Two nested springs push back a gripper's piston, and this piece passes their 180 N on. The datum is the piston's front face, which has a nose 13 mm across and 2.5 mm long and, outside 18 mm, a brittle ring magnet of 24 mm, set 0.2 mm behind that face, that must carry no load. The springs, 19.3 and 14.5 mm inside, end 1.5 and 5 mm ahead of the datum. A 7.96 mm rod runs through and ends 7.5 mm behind it. The forward stop lies 22.7 mm ahead; the piston travels 3.2 mm and a 1.5 mm bumper goes in between. During assembly the free springs hold the piece up to 21 mm farther back, and the rod must already guide it there. Yearly need: 800, in a chamber that narrows to 25 mm at the datum.

The stop fixes the length: 22.7 - 3.2 - 1.5 = 18 mm. That also answers the assembly need, since 18 + 7.5 - 21 leaves 4.5 mm on the rod when the free springs first touch.

It is turned from 6061 bar and parted off, then recessed at the back. Aluminium also leaves the magnet's field alone. The rear face bears on the piston inside the magnet, while a 24 mm flange, 1.5 mm thick, takes the outer spring and covers the magnet, 0.2 mm clear of it.

An 18.8 mm step, 3.5 mm high, centres the outer spring and gives the inner one its shoulder. The 14 mm hub runs on inside the inner spring to the front, where its end face meets the bumper. Both diameters leave 0.5 mm of play in the coils.

The bore is 8.1 mm, loose on the rod, because the nose in its 13.1 mm recess does the centring. The recess is 0.2 mm deeper than the nose, so the faces meet first.

The part in build123d (millimetres):

```python
"""Spring seat.

Z runs back toward the piston from the hub's front end; the datum, the piston's front face, is at Z = 18.
"""

from build123d import *

LEAD_IN = 0.3
PISTON_NOSE_D, PISTON_NOSE_L, NOSE_PLAY, NOSE_END_PLAY = 13, 2.5, 0.1, 0.2  # centres the piston in the spring seat
MAGNET_D = 24
SEAT_L, SEAT_FLANGE_T, SEAT_STEP_L, SEAT_BORE = 18, 1.5, 3.5, 8.1  # so long that it is 4.5 on the rod before it meets the free springs
OUTER_PILOT_D, INNER_PILOT_D = 18.8, 14
DOWN = (Align.CENTER, Align.CENTER, Align.MAX)


def chamfered_hole(d, depth):
    CounterSinkHole(d / 2, d / 2 + LEAD_IN, depth, 90)


def recess(d, depth):
    """A shallow flat-bottomed seat with its lead-in."""
    Hole(d / 2, depth)
    Cone(d / 2, d / 2 + LEAD_IN, LEAD_IN, align=DOWN, mode=Mode.SUBTRACT)


flange, step, hub, c = MAGNET_D / 2, OUTER_PILOT_D / 2, INNER_PILOT_D / 2, LEAD_IN
flange_z = SEAT_L - SEAT_FLANGE_T
step_z = flange_z - SEAT_STEP_L
with BuildPart() as seat:
    with BuildSketch(Plane.XZ):
        Polygon((0, 0), (hub - c, 0), (hub, c), (hub, step_z), (step - c, step_z), (step, step_z + c), (step, flange_z),
                (flange, flange_z), (flange, SEAT_L), (0, SEAT_L), align=None)
    revolve(axis=Axis.Z)
    with Locations(Plane((0, 0, 0), z_dir=(0, 0, -1))):
        chamfered_hole(SEAT_BORE, SEAT_L)
    # Recess for the piston's nose
    with Locations((0, 0, SEAT_L)):
        recess(PISTON_NOSE_D + NOSE_PLAY, PISTON_NOSE_L + NOSE_END_PLAY)

result = seat.part
```
